- Carries lift from a wedge sideways to a vertical ram, and stops the ram turning.
- Datum: ram axis, and the shoulder on the ram that this part pushes up against (height 0); x right, y rear.
- Ram below the shoulder: 9.99 mm, with a flat facing the rear, centred at −6.
- Lifting ball, held in this part: 10 mm, centre at x −6, y −13, height −8.6. The wedge under it climbs 2:5 toward −x.
- Fixed pin: 6 mm, upright, at x 28.5, y 0, reaching down to −10.3 when the ram is low.
- Return spring: 23.2 mm inside, 25.6 outside, seated at −2, pushing down with 8 to 13 N.
- Forces at the ball: 41 N up, 24 N along x.
- Travel 10 mm, greased. Yearly need: 100.

Three things lie around the ram at different distances, so a flat plate with an arm joins them. It is milled from free-cutting steel, since the hard contact is on the ball.

The plate is 8 mm thick. A hub 22 mm across rises 2 mm above it, meets the ram's shoulder and centres the spring.

The ball sits in a reamed hole of 9.97 mm, with its centre 1.4 mm inside the plate so that the hole grips it. Its thrust goes into the cone left by the drill.

On the wedge's high side the plate ends 13.5 mm from the axis, where it still clears the slope by 1 mm.

The arm ends in a slot of 6.05 mm on the pin. The wedge's sideways push loads one flank with 24 × 13 / 28.5 = 11 N. A tapped M4 hole from the rear takes a set screw onto the ram's flat.

The model, in build123d:

```python
"""Fork. Here z = 0 is the plate's underside, 10 mm below the ram's shoulder."""

from build123d import *

PIN_FIT = 0.03
WEDGE_Y = -13
TAIL_BORE = 10
BUSH_D = 22
BALL_X = -6
BALL_D = 10
BALL_DRILL, BALL_REAM = (9.8, 4.29), (BALL_D - PIN_FIT, 3.2)  # the ball bears on the drill's cone
FORK_D, FORK_T, FORK_HUB = 27, 8, 2  # the hub centres the spring and bears on the ram's shoulder
FORK_W, FORK_L, FORK_SLOT, FORK_ROOT = 14, 34, 6.05, 23.5  # the wedge presses one flank on the pin
UP = (Align.CENTER, Align.CENTER, Align.MIN)
CUT = Mode.SUBTRACT


def rod(d, z0, z1, mode=Mode.ADD):
    with Locations((0, 0, min(z0, z1))):
        Cylinder(d / 2, abs(z1 - z0), align=UP, mode=mode)


def blind(d, z0, z1):
    """A drilled hole from z0, at full size as far as z1, with its point."""
    rod(d, z0, z1, CUT)
    with Locations(Location((0, 0, z1), (0 if z1 > z0 else 180, 0, 0))):
        Cone(d / 2, 0, 0.3 * d, align=UP, mode=CUT)


def socket(drilled, reamed):
    blind(drilled[0], 0, drilled[1])
    rod(reamed[0], 0, reamed[1], CUT)


def outline(corners):
    """A face through corners (x, y, radius)."""
    with BuildSketch() as face:
        Polygon(*[c[:2] for c in corners], align=None)
        for x, y, r in corners:
            if r:
                fillet(face.vertices().sort_by_distance((x, y, 0))[0], r)
    return face.sketch


FORK_FRONT = WEDGE_Y - BALL_X - FORK_D / 2
FORK_OUTLINE = [(-FORK_D / 2, FORK_D / 2, 13), (4, FORK_D / 2, 13), (FORK_L, FORK_W / 2, 2), (FORK_L, -FORK_W / 2, 2),
                (0, FORK_FRONT, 13), (-FORK_D / 2, FORK_FRONT, 7)]

plan = outline(FORK_OUTLINE[::-1])
with BuildPart() as fork:
    with BuildSketch():
        add(plan)
        with Locations((FORK_L, 0)):
            SlotOverall(2 * (FORK_L - FORK_ROOT), FORK_SLOT, mode=CUT)
    extrude(amount=FORK_T)
    rod(BUSH_D, FORK_T, FORK_T + FORK_HUB)
    Hole(TAIL_BORE / 2)
    with Locations((BALL_X, WEDGE_Y)):
        socket(BALL_DRILL, BALL_REAM)
    with Locations(Location((0, 0, FORK_T / 2), (-90, 0, 0))):
        rod(4, 0, FORK_D, CUT)

result = fork.part
```
